Grit on a grease nipple gets pumped into the bearing. Design a cover that keeps it clean, comes off by hand in gloves, and can't get lost.
- Nipple, measured up from the underside of its hexagon: hexagon 7.9 mm across flats and 2.5 high; neck 5 mm; round head 6.5 mm across, widest at 6.5, top at 8.9. Below the hexagon is a 6.35 mm thread.
- It screws down on a flat iron pad. Up to 1 mm may be trapped under the hexagon.
- Room: 15 mm above the pad, and 20 mm out from the nipple's axis on one side.
- Outdoors, -20 to 100 °C with the bearing's heat, grease on it always.
- 20,000 a year, at pennies each.

One soft moulding can be cap, strap and anchor together. LDPE stretches enough for that, but lasts only to about 80 °C, and the pad can reach 100 °C. There an LDPE cap would soften and lose its snap. So the cap is moulded in a UV-stabilised polyester elastomer (TPC-ET) of about 55 Shore D, which is about as stiff and stands both the heat and the grease.

The anchor is an eye 0.8 mm thick with a 6.5 mm hole. The thread passes through it and the 7.9 mm hexagon traps it. That lifts the nipple by 0.8 mm, so its head is widest 7.3 mm above the pad.

The cap's socket is 6.6 mm across. A bead narrows it to 6.2 mm at 6.2 mm above the pad, so it snaps 0.15 mm a side under the head. Pulling it off should take about 30 N, to be tested. The same small bead strips off the core pin, so the tool needs no slides. A fluted brim, 10.4 mm across, gives gloves a hold.

The strap is 5 × 0.8 mm. It is moulded flat and bent over on fitting, reaching 16.5 mm from the axis. Its width comes from a glove that pulls the cap off by the strap, which can put the full 30 N on it. A strap 2 mm wide would be too weak: that is 30 N on 1.6 mm², or 19 MPa, and either plastic yields at about 10 to 15 MPa. The 5 mm (`TETHER_W`) give 4 mm², which brings that down to 7.5 MPa.

The part in FreeCAD (millimetres):

```python
"""Nipple cap, in UV-stabilised TPC-ET of about 55 Shore D. It is moulded flat, and the tether is bent over on fitting.

Drawn as fitted: z = 0 is the pad, 0.8 mm below the underside of the nipple's hexagon.
"""

import math

import FreeCAD as App
import Part
from FreeCAD import Vector

HEAD_D = 6.5
CAP_D, CAP_MOUTH_D, CAP_FROM, CAP_TOP, CAP_EDGE, BRIM_D, BRIM_T = 8.5, 8.2, 4.3, 11, 0.4, 10.4, 1.2
FLUTES, FLUTE_R, FLUTE_DEPTH = 24, 0.5, 0.15
SOCKET_D, BEAD_D, BEAD_Z, BEAD_W = 6.6, 6.2, 6.2, 1.4  # the bead snaps under the head with about 30 N
EYE_D, EYE_TAIL, TETHER_T, TETHER_W, TETHER_OUT = 12, 9, 0.8, 5, 11  # the tether is wide enough to pull the cap off by
TETHER_L = 2 * TETHER_OUT + math.pi * (CAP_TOP - TETHER_T) / 2
Z = Vector(0, 0, 1)


def cap_cup():
    bore, roof = SOCKET_D / 2, CAP_TOP - BRIM_T
    bead_low = Vector(bore, 0, BEAD_Z - BEAD_W / 2)
    bead_high = Vector(bore, 0, BEAD_Z + BEAD_W / 2)
    section = Part.makePolygon([
        bead_low, Vector(bore, 0, CAP_FROM), Vector(CAP_MOUTH_D / 2, 0, CAP_FROM), Vector(CAP_D / 2, 0, roof),
        Vector(BRIM_D / 2, 0, roof), Vector(BRIM_D / 2, 0, CAP_TOP), Vector(0, 0, CAP_TOP), Vector(0, 0, roof),
        Vector(bore, 0, roof), bead_high])
    bead = Part.Arc(bead_high, Vector(BEAD_D / 2, 0, BEAD_Z), bead_low).toShape()
    cup = Part.Face(Part.Wire(section.Edges + [bead])).revolve(Vector(), Z, 360)

    # the outer corners and the corner under the roof
    rims = [e for e in cup.Edges if isinstance(e.Curve, Part.Circle)
            and (e.Curve.Radius > bore + 0.1 or e.Curve.Radius > 1 and abs(e.Curve.Center.z - roof) < 0.01)]
    cup = cup.makeFillet(CAP_EDGE, rims)

    flute = Part.makeCylinder(FLUTE_R, BRIM_T, Vector(BRIM_D / 2 + FLUTE_R - FLUTE_DEPTH, 0, CAP_TOP - TETHER_T))
    flutes = [flute.rotated(Vector(), Z, (i + 0.5) * 360 / FLUTES) for i in range(FLUTES)]
    return cup.cut(flutes).removeSplitter()


def looped_tether():
    def point(x, z):
        return Vector(x, -TETHER_W / 2, z)

    def line(a, b):
        return Part.LineSegment(a, b).toShape()

    low, high, mid = TETHER_T, CAP_TOP - TETHER_T, CAP_TOP / 2
    outline = Part.Wire([
        line(point(0, CAP_TOP), point(-TETHER_OUT, CAP_TOP)),
        Part.Arc(point(-TETHER_OUT, CAP_TOP), point(-TETHER_OUT - mid, mid), point(-TETHER_OUT, 0)).toShape(),
        line(point(-TETHER_OUT, 0), point(0, 0)),
        line(point(0, 0), point(0, low)),
        line(point(0, low), point(-TETHER_OUT, low)),
        Part.Arc(point(-TETHER_OUT, low), point(-TETHER_OUT - mid + TETHER_T, mid), point(-TETHER_OUT, high)).toShape(),
        line(point(-TETHER_OUT, high), point(0, high)),
        line(point(0, high), point(0, CAP_TOP)),
    ])
    return Part.Face(outline).extrude(Vector(0, TETHER_W, 0))


def eye_tail():
    r = TETHER_W / 2
    x = EYE_TAIL - r
    outline = Part.Wire([
        Part.LineSegment(Vector(-x, -r, 0), Vector(x, -r, 0)).toShape(),
        Part.Arc(Vector(x, -r, 0), Vector(EYE_TAIL, 0, 0), Vector(x, r, 0)).toShape(),
        Part.LineSegment(Vector(x, r, 0), Vector(-x, r, 0)).toShape(),
        Part.Arc(Vector(-x, r, 0), Vector(-EYE_TAIL, 0, 0), Vector(-x, -r, 0)).toShape(),
    ])
    return Part.Face(outline).extrude(Vector(0, 0, TETHER_T))


looped = True

eye = Vector() if looped else Vector(-TETHER_L, 0, CAP_TOP - TETHER_T)
if looped:
    tether = looped_tether()
else:
    tether = Part.makeBox(TETHER_L, TETHER_W, TETHER_T, Vector(-TETHER_L, -TETHER_W / 2, CAP_TOP - TETHER_T))
disc = Part.makeCylinder(EYE_D / 2, TETHER_T, eye)
tail = eye_tail().translated(eye)
hole = Part.makeCylinder(HEAD_D / 2, TETHER_T, eye)

cap = cap_cup().fuse([tether, disc, tail]).cut(hole).removeSplitter()

result = cap
Part.show(result)
```
